- Task: seat a spherical plain bearing in the thin side cheek of a swinging wheel carrier.
- Bearing: bore 20, outside 35, outer ring 12 wide, inner ring 16 wide. It needs an M7 seat.
- Cheek: 8 mm mild steel sheet, flat for 42 mm all round the bearing's axis. It may be bored and tapped.
- Datum is the cheek's inner face. The bearing's middle lies 6 mm outward from it. A fixed lug stands 3 mm inward, so nothing may project there.
- The bearing goes in from the lug's side. Thrust pushes its outer ring outward, away from the lug.
- Load: 7.5 kN radial and 3.2 kN thrust, with a swing of a few degrees.
- 40 a year; the carrier must come apart for service.

An 8 mm folded cheek can't hold a 12 mm bearing seat to M7, so the seat goes into a ring turned from C45 bar and bolted on from outside.

- A Ø45 spigot, 8 long, fills the cheek's thickness and ends flush with its inner face, clear of the lug.
- The seat is 12 deep from that end, which puts the bearing's middle at 6. The wall round it is 5 mm.
- A 4 mm lip with a Ø30 bore closes the outer end and takes the thrust: 3.2 kN on the ring from 30 to 35 is 13 MPa. The inner ring can still tilt inside it.
- The Ø80 × 8 flange stays on the cheek's 84 mm flat. Four M8 screws on Ø64 clamp it; at about 17 kN each and a friction of 0.15 they hold 10 kN against 7.5.
- Spigot, flange and seat are turned in one chucking, so they run true to each other.

The part in OpenSCAD (millimetres):

```openscad
// Pivot housing.

$fn = 192;

JOINT_D = 35;
JOINT_W = 12;
JOINT_SEAT = JOINT_D - 0.012;
HOUSING_SPIGOT = 45;
HOUSING_FLANGE = 80;
HOUSING_L = 16;
HOUSING_LIP = 30;
HOUSING_CIRCLE = 64;
CARRIER_T = 8;
LEAD_IN = 0.5;
CLEAR_8 = 9;
eps = 0.01;

function around(diameter, count, start = 0) =
    [for (k = [0 : count - 1])
        let (a = start + 360 * k / count)
        [diameter / 2 * cos(a), diameter / 2 * sin(a)]];

// Through holes from z = bottom to z = top.
module holes(d, bottom, top, points) {
    for (p = points)
        translate([p[0], p[1], bottom - eps])
            cylinder(d = d, h = top - bottom + 2 * eps);
}

// A profile of (radius, z), revolved about z.
module turned(points) {
    rotate_extrude()
        polygon(points);
}

HOUSING_SCREWS = around(HOUSING_CIRCLE, 4, 45);

// Up the outside
HOUSING_PROFILE = [
    [HOUSING_SPIGOT / 2 - LEAD_IN, 0],
    [HOUSING_SPIGOT / 2, LEAD_IN],
    [HOUSING_SPIGOT / 2, CARRIER_T],
    [HOUSING_FLANGE / 2, CARRIER_T],
    [HOUSING_FLANGE / 2, HOUSING_L - LEAD_IN],
    [HOUSING_FLANGE / 2 - LEAD_IN, HOUSING_L]
];

// Down the inside
HOUSING_BORE = [
    [HOUSING_LIP / 2, HOUSING_L],
    [HOUSING_LIP / 2, JOINT_W],
    [JOINT_SEAT / 2, JOINT_W],
    [JOINT_SEAT / 2, LEAD_IN],
    [JOINT_SEAT / 2 + LEAD_IN, 0]
];

module housing() {
    difference() {
        turned(concat(HOUSING_PROFILE, HOUSING_BORE));
        holes(CLEAR_8, CARRIER_T, HOUSING_L, HOUSING_SCREWS);
    }
}

housing();
```
